Three of these hold a perforated vacuum plate down in the heated table of a coating machine, at up to 160 °C, and come off whenever the plate is lifted out for cleaning. Heights count from the plate's underside: at each place a round recess, 20 mm across, cuts the plate's edge and leaves a ledge whose top is at 1.5 mm; the table's floor beside it is at 1.4 mm and has an M4 thread in the recess's middle. The plate's face is at 5 mm, glass sheets lie on it right over the recess, and the lips of a coating die can come right down to it, so nothing may reach that face; 180 pieces a year.

The clamp has to press on a ledge and stay below a face only 3.5 mm higher. I make it a plain disc, 19.5 mm across and 3 mm thick. It rests on the ledge, 0.1 mm clear of the table's floor, so most of the screw's force goes into the plate. Its top ends at 4.5 mm, 0.5 mm under sheet and lips.

That height rules out a cap screw, whose M4 head alone is 4 mm high. A 90° countersink, 9 mm across, takes the head flush and also centres the disc, with 0.25 mm of play round it in the recess.

Being round, it fits at any angle, and one shape serves all three places. It is turned from stainless 303, which cuts freely and stands the heat and the cleaning. Hole, countersink and the 0.5 mm edge chamfer are all on one face, so the disc is finished in one chucking and parted off. Tumbling takes off the burr.

CAD program (OpenSCAD, mm):

```openscad
// Plate clamp. Its top lies 0.5 under the plate's, clear of sheet and lips.
// z = 0 is its underside, which rests on the ledge, 1.5 over the plate's underside.

$fn = 96;

CLEARANCE = 4.5;  // M4
COUNTERSINK = 9;  // M4, 90 degrees
LEAD_IN = 0.5;  // chamfer round the disc's upper edge
DISC_D = 19.5;
DISC_T = 3;
eps = 0.01;

module disc() {
    rotate_extrude()
        polygon([
            [0, 0],
            [DISC_D / 2, 0],
            [DISC_D / 2, DISC_T - LEAD_IN],
            [DISC_D / 2 - LEAD_IN, DISC_T],
            [0, DISC_T]
        ]);
}

// Screw hole down from the origin, its countersink opening upwards
module countersunk_hole(d, head_d, depth) {
    sink = (head_d - d) / 2;
    translate([0, 0, -depth - eps])
        cylinder(h = depth + eps, d = d);
    translate([0, 0, -sink])
        cylinder(h = sink + eps, r1 = d / 2, r2 = head_d / 2 + eps);
}

difference() {
    disc();
    translate([0, 0, DISC_T])
        countersunk_hole(CLEARANCE, COUNTERSINK, DISC_T);
}
```
